- Purpose: close the gap between a drum's fixed ring and its lift-off cover, while the operator can still see whether the carousel inside turns. Room light should be muted, for the animals' sake.
- Datum: drum axis, and the ring's top face.
- It is bonded with elastic glue into a groove in that face: 1.8 mm wide, 2.5 mm deep, its middle at radius 194.75 mm, running through 299 degrees.
- The cover's lower edge is 16 mm above the ring, its inside radius 198.5 mm. It is lifted straight up by hand, often.
- Three posts inside reach out to radius 193 mm.
- Cleaned with mild disinfectant.
- 20 a year.

See-through and knock-proof points to polycarbonate, smoked to mute the light. A thickness of 1.5 mm leaves 0.15 mm of glue on each side in the groove. The strip then runs from 194 to 195.5 mm in radius, 1 mm outside the posts and 3 mm inside the cover, so the cover doesn't scrape it when lifted.

The height is 22.5 mm: 2.5 in the groove, 16 across the gap and 4 behind the cover's edge, so there is no open slit at eye level.

Sprung in cold, the strip would keep a strain of 1.5 / (2 x 194.75) = 0.4%, about 9 MPa for good, and polycarbonate under constant stress crazes with cleaners. So it is cut flat and bent hot over a simple form.

The part in CadQuery (millimetres):

```python
"""Gap strip, about the drum's axis; z = 0 is its lower edge, on the groove's floor, 2.5 below the ring's top face."""

import cadquery as cq

RING_TOP = 254
NOTCH = (165, 214)
DRIVE_NOTCH = (162, 173)
STRIP_R = 194
STRIP_T = 1.5
STRIP_SUNK = 2.5
STRIP_TOP = 274
JAMB_AT = (DRIVE_NOTCH[0] - 2, NOTCH[1] + 2)
STRIP_SPAN = (JAMB_AT[1] + 2.5, JAMB_AT[0] - 2.5 + 360)

strip = (
    cq.Workplane("XZ")
    .moveTo(STRIP_R, 0)
    .rect(STRIP_T, STRIP_TOP - RING_TOP + STRIP_SUNK, centered=False)
    .revolve(STRIP_SPAN[1] - STRIP_SPAN[0], (0, 0, 0), (0, 1, 0))
)

result = strip
```
